This cover closes a rolling toy's base and carries its upper body; with x across, y rearward and z up from the floor under the axle's middle, it meets the chassis at z = 28 over x = ±44.5, where screw wells end at (±20, -4.2, 68) and (±36, 24.5, 41). Each end passes a bearing nose of radius 7.1 at z = 32 and light from a lamp at z = 52, and holds down a pad ±10.8 wide, topped at z = 39; in front, a key panel shows through a window up to 45 wide from z = 40 to 67. Above, the torso closes round a 66 x 42 waist centred at y = 5, topped at z = 82, with 5 mm dowels along y at (±26, 87), and the head, whose neck hole is 13 wide, sits at y = 8, z = 84.7 and sends leads down; a mist disc's leads, with their plug, come in through the waist's back edge at x = -17; expect 5 N of lifting, splashes and falls, and 200,000 pieces a year.

The cover has to be a shell, a lamp window and a seat for the head at once, so it is one ABS moulding with 1.6 mm walls. It is pulled upward; one front slide forms the key window and pierces the dowel lugs. The apron round the keys and over the back is not hollowed behind its two steps, so the wall there is 1.6 + 1.1 = 2.7 mm and 1.6 + 1.8 = 3.4 mm thick. Cooling time goes with the square of the wall, so 3.4 mm takes 4.5 times as long as 1.6 mm, and so uneven a wall can sink and warp. Before the mould is made, the room must follow the steps, 1.1 and 1.8 mm further out, and the key panel's rim and the chassis edge that meet the wall there must move out with it. In front, where the steps begin above plain wall, a room that followed them at once would lock the cover on the mould's core. There it must rise straight from each step's lower edge until the skin, which leans inward, is only 1.6 mm away; this leaves a band up to about 6 mm high, at most 2.7 mm thick at its foot.

Each end has a stepped arch. Its steps lie 0.05 mm above the bearing pad and hold it down, and its neck runs on up to z = 58 to pass the lamp's light.

The screw bosses hang from the roof and stay short, because the chassis wells reach up to them. They are 5.2 mm across and cored to the wall, against sink marks.

Splashes decide the top. A 12.6 mm collar rises 2.9 mm above the head's seat, so water there cannot run into the 10 mm bore for the leads. The waist's sides have 1° of draft.

CAD program (CadQuery, mm):

```python
"""Base cover."""

import math
import cadquery as cq

LEFT, RIGHT = 1, -1
SIDES = (LEFT, RIGHT)
Y, Z = cq.Vector(0, 1, 0), cq.Vector(0, 0, 1)
wall = 1.6
draft = 1
pin_draft = 0.6
shut_off_draft = 3  # on the edges of openings, where the mould's halves shut on each other
inside_r, rib_r = wall / 2, 0.5  # inside corners between walls, and at the roots of ribs and bosses
line_width = 0.6
big_screw = dict(pilot=2.1, deep=13.6, boss=5.2)
boss_socket = 1
wheel_r = 32
axle_z = wheel_r
seam_z = 28
base_half = 44.5
cover_screws = [(20, -4.2, 68), (36, 24.5, 41)]  # x, y, top of the well
nose_r = 7.1
pad_half, pad_top = 10.8, 7  # a pad at each wheel's bearing lies between the walls of chassis and cover
lamp_board_size = (26, 11)
wheel_lamp_x, wheel_lamp_z, arch_top = 38.4, 52, 58
cover_z = 22
cover_rows = [(0, 39.6, 50.5, 2.1), (11, 39.2, 50.2, 2.1), (22, 37.2, 49, 2.15), (33, 34.2, 46.4, 2.25), (45, 31.5, 42.6, 2.35)]
apron_rise, apron_crest_rise = 1.1, 1.8
apron_edge = [(0, 27.7), (14, 28.7), (23.5, 31.4), (31.5, 36), (35.8, 44), (37.2, 54), (37.3, 76)]
apron_crest = [(0, 34.2), (12, 35), (21, 38.6), (27.2, 46), (30, 56), (30.5, 76)]
skirt_edge = [(0, 28), (8, 28.2), (14.5, 29), (23.5, 31), (23.7, 22.8), (30.3, 23), (41.8, 27.4), (43, seam_z), (50, seam_z)]
key_window = [(0, 40.2), (7, 40.6), (13, 42.4), (18, 46.6), (20.7, 53), (22, 62), (22.3, 67)]
stud_at, stud_d, stud_y = (37.2, 34), 6.4, -35.2
waist_size, waist_corner, waist_y, waist_top = (66, 42), 16, 5, 82
belly_lines = [[(16.4, 68.8), (15.8, 72.6), (7.5, 74.6)], [(12.5, 69.4), (12.3, 70.3), (10.3, 71.6)], [(4.6, 80), (3.6, 78)]]
waist_bore, waist_collar_d, waist_collar_top, neck_seat_z = 10, 12.6, 87.6, 84.7
notch_x, notch_width, notch_y, notch_sill, dam_height = -17, 6.4, 20, 79.5, 2
spine_y = 10
waist_pin = (26, 87)
dowel_d = 5.2
head_y = 8
VIEWS = {"x": ("YZ", 1), "y": ("XZ", -1), "z": ("XY", 1)}


def tan(angle):
    return math.tan(math.radians(angle))


def polar(r, angle):
    return r * math.cos(math.radians(angle)), r * math.sin(math.radians(angle))


def both(half):
    """The whole of a symmetric outline, from its +x half."""
    return [*half, *((-x, y) for x, y in half[::-1] if x)]


def box_outline(x0, x1, y0, y1):
    return [(x0, y0), (x1, y0), (x1, y1), (x0, y1)]


def shifted(points, by, closed=True):
    """A line of points moved sideways, to the right of its way, with mitred corners."""
    spots, moved = [cq.Vector(*p) for p in points], []
    for k, spot in enumerate(spots):
        before = spot - spots[k - 1] if closed or k else spots[1] - spot
        after = spots[(k + 1) % len(spots)] - spot if closed or k < len(spots) - 1 else before
        a, b = before.normalized().cross(Z), after.normalized().cross(Z)
        spot = spot + (a + b) * (by / (1 + a.dot(b)))
        moved.append((spot.x, spot.y))
    return moved


def grown(outline, by):
    area = sum(a[0] * b[1] - a[1] * b[0] for a, b in zip(outline, outline[1:] + outline[:1]))
    return shifted(outline, math.copysign(1, area) * by)


def stroke(points, width=line_width):
    """The outline of an engraved line."""
    return shifted(points, width / 2, False) + shifted(points, -width / 2, False)[::-1]


def prism(axis, outline, start, end, taper=0, radius=0):
    """An outline seen along the axis, drawn from start to end; it shrinks by taper on the way."""
    view, sign = VIEWS[axis]
    shrink = abs(end - start) * tan(taper)
    wires = []
    for at, inset in [(start, 0), (end, shrink)][: 2 if taper else 1]:
        plane = cq.Workplane(view).workplane(offset=sign * at).plane
        wire = cq.Wire.makePolygon([plane.toWorldCoords(p) for p in grown(outline, -inset)], close=True)
        if radius:
            wire = wire.fillet2D(radius, wire.Vertices())
        wires.append(wire)
    if taper:
        return cq.Solid.makeLoft(wires, True)
    return cq.Solid.extrudeLinear(wires[0], [], plane.zDir * (sign * (end - start)))


def curved_prism(half, start, end, flare=0):
    """A U seen from the front, a smooth curve through the points of its +x half, drawn along y."""
    points = [(-x, z) for x, z in half[:0:-1]] + half
    wires = []
    for y, wider in ((start, 0), (end, abs(end - start) * tan(flare))):
        spots = [cq.Vector(x, y, z) for x, z in shifted(points, wider, False)]
        wires.append(cq.Wire.assembleEdges([cq.Edge.makeSpline(spots), cq.Edge.makeLine(spots[-1], spots[0])]))
    return cq.Solid.makeLoft(wires, True)


def block(x0, x1, y0, y1, z0, z1):
    return cq.Solid.makeBox(x1 - x0, y1 - y0, z1 - z0, cq.Vector(x0, y0, z0))


def pin(at, way, d, length, widen=0):
    """A round pin, d across at its start, that widens by an angle."""
    if widen:
        return cq.Solid.makeCone(d / 2, d / 2 + length * tan(widen), length, cq.Vector(*at), way)
    return cq.Solid.makeCylinder(d / 2, length, cq.Vector(*at), way)


def turned(profile):
    """A profile of (radius, z) turned about z."""
    return cq.Workplane("XZ").polyline(profile).close().revolve(360, (0, 0, 0), (0, 1, 0)).val()


def joined(first, *others):
    return cq.Compound.makeCompound(first.fuse(*others).Solids())


def less(first, *others):
    return cq.Compound.makeCompound(first.cut(*others).Solids())


def common(first, second):
    return cq.Compound.makeCompound(first.intersect(second).Solids())


def pair(*shapes):
    """Features of the left side, with their mirror images."""
    return [copy for shape in shapes for copy in (shape, shape.mirror("YZ"))]


def twins(places):
    return [(side * x, *rest) for x, *rest in places for side in SIDES]


def cored(room, bosses):
    """A room less the screw bosses that stand in it, with their roots rounded."""
    left = less(room, *bosses)
    roots = []
    for x, y, top in twins(cover_screws):
        around = cq.selectors.BoxSelector((x - 3.5, y - 3.5, top), (x + 3.5, y + 3.5, 90), boundingbox=True)
        roots += around.filter(left.Edges())
    return left.fillet(rib_r, roots)


def arch(x, half, high, n, past):
    """The cover's section at x: deepest in the middle, with draft. It runs past the seam."""
    points = []
    for end, steps in ((-half, range(1, 8)), (half, range(8, 0, -1))):
        for step in steps:
            along, out = polar(1, 90 * step / 8)
            r = (abs(along) ** n + out**n) ** (-1 / n)
            points.append((end * r * along * (1 - 0.03 * r * out), high * r * out))
    spots = [cq.Vector(x, y, cover_z + z) for y, z in [(-half - 0.05, -past), *points, (half + 0.05, -past)]]
    curve = cq.Edge.makeSpline(spots, parameters=list(range(len(spots))))
    return cq.Wire.assembleEdges([curve, cq.Edge.makeLine(spots[-1], spots[0])])


def deep_pilot(at, way, screw):
    """The hole for a tapping screw. The bosses are so short that it cores them down to the wall, and the other shell's well reaches in to them."""
    return pin(at, way, screw["pilot"] + 0.05, screw["deep"], -pin_draft)


def barrel(inset=0):
    """The base cover's skin, or a surface that far inside it."""
    rows = [(-x, *rest) for x, *rest in cover_rows[:0:-1]] + cover_rows
    return cq.Solid.makeLoft([arch(x, half - inset, high - inset, n, 2.5 + inset / 2) for x, half, high, n in rows])


def waist(inset=0, bottom=50):
    width, depth = waist_size
    outline = grown(box_outline(-width / 2, width / 2, waist_y - depth / 2, waist_y + depth / 2), -inset)
    return prism("z", outline, waist_top - inset, bottom, -draft, waist_corner - inset)


def cover_body(inset=0):
    half = base_half - inset
    ends = prism("y", both([(half + 0.1, 18), (half - 0.6, 76)]), -50, 50)
    return joined(common(barrel(inset), ends), waist(inset))


def cover_room():
    """Rounded under the waist's top and along both end walls."""
    room = cover_body(wall).Solids()[0]
    walls = cq.Workplane(obj=room)
    arches = [max(walls.faces(end).edges().vals(), key=lambda e: e.Length()) for end in ("<X", ">X")]
    return room.fillet(inside_r, walls.faces(">Z").edges().vals() + arches)


def below_cover():
    """What lies under the cover's lower edge: the skirts hang down in front."""
    return joined(prism("y", both(skirt_edge + [(50, 5)])[::-1], -60, -20), block(-50, 50, -20, 60, 5, seam_z))


def lamp_arch():
    """The opening in the cover's end for the wheel's light; its two steps hold the gearbox's pad down."""
    step = axle_z + pad_top + 0.05
    foot, neck, lean = pad_half + 0.2, nose_r + 0.4, tan(shut_off_draft)
    outline = [(foot + (step - 20) * lean, 20), (foot, step), (neck, step), (neck - (55 - step) * lean, 55), (5, arch_top)]
    return prism("x", both(outline), base_half - 3.5, base_half + 2)


def waist_pin_holes(start=head_y - 1):
    return [pin((x, start, z), Y, dowel_d + 0.3, spine_y - start + 0.5) for x, z in twins([waist_pin])]


def waist_notch(grow=0):
    """In the waist's back edge; the disc's plug passes it."""
    half = notch_width / 2 + grow
    return prism("z", box_outline(notch_x - half, notch_x + half, notch_y - grow, 30), notch_sill, waist_top + dam_height + 1, -draft)


lug_x, lug_z = waist_pin
front = waist_y - waist_size[1] / 2
lamp_top = wheel_lamp_z + lamp_board_size[1] / 2
cover = cover_body()

# The apron, in two steps round the keys; it runs on over the back
for rise, edge in ((apron_rise, apron_edge), (apron_crest_rise, apron_crest)):
    behind = prism("y", both([(edge[-1][0] + 0.7, 21), (edge[-1][0] + 0.4, 75)]), -1, 50)
    cover = cover.fuse(common(barrel(-rise), joined(curved_prism(edge, -50, 0, 0.7), behind))).clean()

# Belly plates on the waist, and the two studs
cover = cover.fuse(common(waist(-0.6), prism("y", both([(26, 62), (25.5, 80.4)]), front - 2, 0))).clean()
cover = cover.fuse(common(waist(-1.1), prism("y", both([(20, 62), (19.5, 73.6), (8.5, 77), (4.6, 77), (5.2, 80)]), front - 2, 0))).clean()
cover = cover.cut(*[less(prism("y", stroke(both(line)), front - 2, 0), waist(-0.7)) for line in belly_lines]).clean()
stud = turned([(0, 0), (stud_d / 2 - 0.7, 0), (stud_d / 2, -0.7), (stud_d / 2 + 0.3, -5), (0, -5)])
cover = cover.fuse(*[stud.moved(cq.Plane((x, stud_y, z), (1, 0, 0), (0, -1, 0)).location) for x, z in twins([stud_at])]).clean()

# Screw bosses, and ribs that keep the lamp boards in their slots
bosses = [pin((x, y, top - boss_socket), Z, big_screw["boss"], 42, pin_draft) for x, y, top in twins(cover_screws)]
keepers = pair(prism("z", box_outline(wheel_lamp_x - 1.5, base_half, 9.4, 10.6), lamp_top + 0.2, 68, -pin_draft))
cover = cover.cut(less(cored(cover_room(), bosses), *keepers)).clean()
cover = cover.cut(below_cover()).clean()

# Lugs that the torso's dowels pin, the collar that the head sits on, and the dam
lug = [(lug_x - 4.6, waist_top - 0.5), (lug_x + 4.6, waist_top - 0.5), (lug_x + 4.4, lug_z + 2), (lug_x + 2, lug_z + 4.4), (lug_x - 1.6, lug_z + 4.4), (lug_x - 4.4, lug_z + 1.2)]
sides = prism("x", [(head_y + 0.05, 81), (spine_y - 0.05, 81), (spine_y - 0.2, 93), (head_y + 0.2, 93)], 15, 35)
cover = cover.fuse(*pair(common(prism("y", lug, head_y - 1, spine_y + 1), sides))).clean()
r = waist_collar_d / 2
collar = turned([(0, waist_top - 0.5), (r + 1.1, waist_top - 0.5), (r + 1, neck_seat_z), (r, neck_seat_z), (r - 0.05, waist_collar_top - 0.3), (r - 0.35, waist_collar_top), (0, waist_collar_top)])
cover = cover.fuse(collar.translate(cq.Vector(0, head_y, 0))).clean()
dam = common(waist_notch(1.2), waist(0.1).translate(cq.Vector(0, 0, dam_height)))
cover = cover.fuse(common(dam, block(-40, 0, 0, 30, waist_top - 0.5, 90))).clean()
holes = [deep_pilot((x, y, top - boss_socket), Z, big_screw) for x, y, top in twins(cover_screws)]
holes += [pin((0, head_y, waist_collar_top), cq.Vector(0, 0, -1), waist_bore, 9, draft), waist_notch(), curved_prism(key_window, -9, -45, 0.7)]
cover = cover.cut(*holes, *waist_pin_holes(), *pair(lamp_arch())).clean()

result = cq.Workplane(obj=cover)
```
